Inside a robot's elbow a 15 mm torch hose and the wrist's wiring pass through a hollow shaft that spins at up to 2,750 rpm, and they must never touch it. Measured forward from the outer face of the elbow's rear cover, which has a 54.3 mm hole and four M4 threads on a 65 mm circle, the spinning parts reach from 28 to 171 mm with a bore of 56 mm at the narrowest; the forearm and the flange that drives it follow with the same bore to 203 mm and turn only 180° each way. The cables twist and rub with that motion, they need all the width there is, and 400 arms are built a year.

A fixed sleeve has to fit between moving cables and a fast shaft, so wall and gap share what the 56 mm bore allows. With 54 mm outside and 50 mm inside, the wall is 2 mm and the gap 1 mm all round.

Acetal is slippery against cable jackets and does not score the shaft if they ever meet. The tube is held only at the rear, with 200 mm standing free. Taking 2,800 MPa for acetal, its end moves 0.0086 mm per newton, so about 116 N would close the gap; the cables weigh far less.

It ends 29 mm past the spinning parts, inside the forearm's slow bore. A 74 mm flange, 6 mm thick, takes the four screws. For 400 a year it is turned from thick-walled tube in light cuts, and no mould has to be paid for.

CAD program (build123d, mm):

```python
"""J4 guide tube. z points forward from the flange's rear face, so the rear cover's outer face lies at z = 6."""

import math
from typing import NamedTuple
from build123d import *

def down(z, x=0, y=0):
    """A face that looks down. Its (u, v) is (x, -y)."""
    return Plane((x, y, z), (1, 0, 0), (0, 0, -1))


def aft(x, y=0, z=0):
    """A face that looks back. Its (u, v) is (y, -z)."""
    return Plane((x, y, z), (0, 1, 0), (-1, 0, 0))


def on(face, u=0, v=0, w=0, turn=0):
    """The face, shifted in itself, lifted by w and turned about its normal."""
    return Plane(face.location * Pos(u, v, w) * Rot(0, 0, turn))


def polar(radius, angle):
    return radius * math.cos(math.radians(angle)), radius * math.sin(math.radians(angle))


def circle_of(count, diameter, first=0):
    return tuple(polar(diameter / 2, first + k * 360 / count) for k in range(count))


PITCH = {3: 0.5, 4: 0.7, 5: 0.8, 6: 1, 8: 1.25, 10: 1.5, 12: 1.75}  # ISO 261, coarse
CLEARANCE = {3: 3.4, 4: 4.5, 5: 5.5, 6: 6.6, 8: 9, 10: 11}  # ISO 273, medium
COUNTERBORE = {3: 6.5, 4: 8, 5: 9.5, 6: 11, 8: 14, 10: 17}


class Bolts(NamedTuple):
    """A pattern of socket screws. The face is that of the tapped piece, and looks toward the heads."""
    face: Plane
    spots: tuple
    d: int
    length: int
    grip: float

    @property
    def thread(self):
        return math.ceil(self.length - self.grip + 1.5 * PITCH[self.d])

    @property
    def drilled(self):
        return self.thread + 2 * PITCH[self.d]

    def seats(self, link=Location()):
        return [link * self.face.location * Pos(u, v, self.grip) for u, v in self.spots]


ELBOW_RISE = 165  # J3 to the J4 axis
LEAD_IN = 0.5  # chamfer of seats and turned edges
ELBOW_REAR = 88
REAR_COVER_T = 4
REAR_BOLTS = Bolts(aft(ELBOW_REAR, 0, ELBOW_RISE), ((-59, 48), (-59, -48), (56, 49), (56, -49), (143, 38), (143, -38)), 4, 10, REAR_COVER_T)
GUIDE_OD, GUIDE_ID, GUIDE_FLANGE, GUIDE_FLANGE_T, GUIDE_END = 54, 50, 74, 6, 284
GUIDE_BOLTS = Bolts(on(REAR_BOLTS.face, w=REAR_COVER_T), circle_of(4, 65, 45), 4, 10, GUIDE_FLANGE_T)


def corner_edges(corners, closed=True):
    """Lines through the corners, and a tangent arc at each corner that has a radius."""
    points, ends, edges = [Vector(c[0], c[1]) for c in corners], [], []
    for k, (c, p) in enumerate(zip(corners, points)):
        if len(c) < 3:
            ends.append((p, None, p))
            continue
        a, b = (points[k - 1] - p).normalized(), (points[(k + 1) % len(points)] - p).normalized()
        half = math.radians(a.get_angle(b)) / 2
        ends.append((p + a * (c[2] / math.tan(half)), p + (a + b).normalized() * (c[2] / math.sin(half) - c[2]), p + b * (c[2] / math.tan(half))))
    for k, (first, middle, last) in enumerate(ends):
        if middle is not None:
            edges.append(Edge.make_three_point_arc(first, middle, last))
        if closed or k + 1 < len(ends):
            edges.append(Edge.make_line(last, ends[(k + 1) % len(ends)][0]))
    return edges


def filled(edges):
    face = Face(Wire(edges))
    return face if face.normal_at().Z > 0 else Face(Wire([edge.reversed() for edge in reversed(edges)]))


def outline(corners):
    return filled(corner_edges(corners))


def holes(face, spots, *steps):
    """Feature: holes of one (diameter, height) profile, from the bottom up, in the part that is being built."""
    tool = Solid.revolve(Plane.XZ * outline([(0, steps[0][1]), *[(d / 2, w) for d, w in steps], (0, steps[-1][1])]), 360, Axis.Z)
    add([tool.moved(face.location * Pos(u, v)) for u, v in spots], mode=Mode.SUBTRACT, clean=False)


def clear(bolts, sunk=0, face=None):
    """Feature: the clearance holes of a screw pattern, with counterbores or spot faces that are sunk deep."""
    head = [(COUNTERBORE[bolts.d], bolts.grip + w) for w in (0, sunk) if sunk]
    holes(face or bolts.face, bolts.spots, (CLEARANCE[bolts.d], 0), (CLEARANCE[bolts.d], bolts.grip), *head)


GUIDE_TUBE = [(GUIDE_FLANGE, GUIDE_FLANGE_T), (GUIDE_OD, GUIDE_END - GUIDE_BOLTS.face.origin.X + GUIDE_FLANGE_T)], [(GUIDE_ID, None)]


def stepped(steps, length, inside=False, edge=LEAD_IN):
    """The (radius, z) line of a stepped shaft or bore, with every outer edge chamfered."""
    line, way, z0 = [], -1 if inside else 1, 0
    for k, (d, z1) in enumerate(steps):
        r, z1 = d / 2, z1 or length
        opens = [not 0 <= n < len(steps) or way * (d - steps[n][0]) > 2 * edge + 0.2 for n in (k - 1, k + 1)]
        line += [(r - way * edge, z0), (r, z0 + edge)] if opens[0] else [(r, z0)]
        line += [(r, z1 - edge), (r - way * edge, z1)] if opens[1] else [(r, z1)]
        z0 = z1
    return line


def half_section(outside, inside):
    length = outside[-1][1]
    return Plane.XZ * outline(stepped(outside, length) + (stepped(inside, length, True)[::-1] if inside else [(0, length), (0, 0)]))


with BuildPart() as tube:
    revolve(half_section(*GUIDE_TUBE), Axis.Z)
    clear(GUIDE_BOLTS, face=down(GUIDE_FLANGE_T))

result = tube.part
```
